One side of a painted collar on a robot's forearm takes knocks and wiping. A cover plate has to protect it there.

- The collar is a cone, 77 mm across at 5 mm from its base and 65 mm at 42 mm, where a tube of 65 mm carries on. Below 5 mm it has a rim 91 mm across.
- Channels 7 mm wide run along the cone every 30° from 0°, centred 35.5 mm from the axis. Those at 90° and 120° must be covered.
- Two M2.5 threads stand square to the cone at 105°, 12 and 31 mm from the base. M2.5 × 5 screws must go at least 3.5 mm in.
- No load but knocks and hand pressure.
- Water, syrup and cleaning agents.
- 150 a year.

I wrap a 2 mm shell round the cone over 66°, from 72° to 138°. Its long edges then rest on the solid ribs beyond the two covered channels, and knocks don't bend them inward. It starts 1 mm above the rim and ends level with the start of the tube.

A curved, tapered shell in this number would need a mould of its own, so I have it printed in PA12 powder, which needs no tool. It is dyed black right into the surface, so there is no paint to chip.

The screws sit in shallow seats that leave 1.4 mm of plate under their heads and 3.6 mm of thread in the collar. The heads stand about 2 mm proud. The outer end edges are chamfered by 0.5 mm.

The part in FreeCAD (millimetres):

```python
"""Collar guard."""

import math
import FreeCAD as App
import Part
from FreeCAD import Vector

LEAD = 0.5  # lead-in chamfer
LINK_TUBE = 65
FAR_COLLAR = dict(rim_high=5, root=77, length=42)  # root: of the cone
GUARD, GUARD_ANGLE, GUARD_SPAN = 2, 105, 66  # black plate on the far collar
GUARD_SCREW = dict(clear=2.9, sink=5)
GUARD_SCREW_Z, GUARD_GRIP = (12, 31), 1.4
ORIGIN, AXIS = Vector(0, 0, 0), Vector(0, 0, 1)


def section(*corners):
    """Half section of a turned piece, from corners (diameter, z) or (diameter, z, chamfer)."""
    ends = [Vector(c[0] / 2, 0, c[1]) for c in corners]
    points = []
    for i, corner in enumerate(corners):
        if len(corner) == 3:
            for neighbour in (ends[i - 1], ends[(i + 1) % len(ends)]):
                along = neighbour - ends[i]
                points.append(ends[i] + along * (corner[2] / along.Length))
        else:
            points.append(ends[i])
    return Part.Face(Part.makePolygon(points + points[:1]))


def far_cone(z):
    """Diameter of the far collar's cone at z."""
    rim_high, root, length = FAR_COLLAR["rim_high"], FAR_COLLAR["root"], FAR_COLLAR["length"]
    return root + (LINK_TUBE - root) * (z - rim_high) / (length - rim_high)


def guard_holes():
    """Sunk holes for the guard's screws, square to the cone."""
    slope = math.atan((far_cone(0) - far_cone(1)) / 2)
    out = Vector(math.cos(slope), 0, math.sin(slope))
    tools = []
    for z in GUARD_SCREW_Z:
        top = Vector(far_cone(z) / 2, 0, z) + out * (GUARD_GRIP + GUARD)
        for diameter, depth in ((GUARD_SCREW["sink"], GUARD), (GUARD_SCREW["clear"], 3 * GUARD)):
            hole = Part.makeCylinder(diameter / 2, depth, top - out * depth, out)
            tools.append(hole.rotated(ORIGIN, AXIS, GUARD_ANGLE))
    return tools


low, high = FAR_COLLAR["rim_high"] + 1, FAR_COLLAR["length"]
outline = section((far_cone(low), low), (far_cone(low) + 2 * GUARD, low, LEAD), (far_cone(high) + 2 * GUARD, high, LEAD), (far_cone(high), high))
guard = outline.rotated(ORIGIN, AXIS, GUARD_ANGLE - GUARD_SPAN / 2).revolve(ORIGIN, AXIS, GUARD_SPAN)
for hole in guard_holes():
    guard = guard.cut(hole)

result = guard
Part.show(result)
```
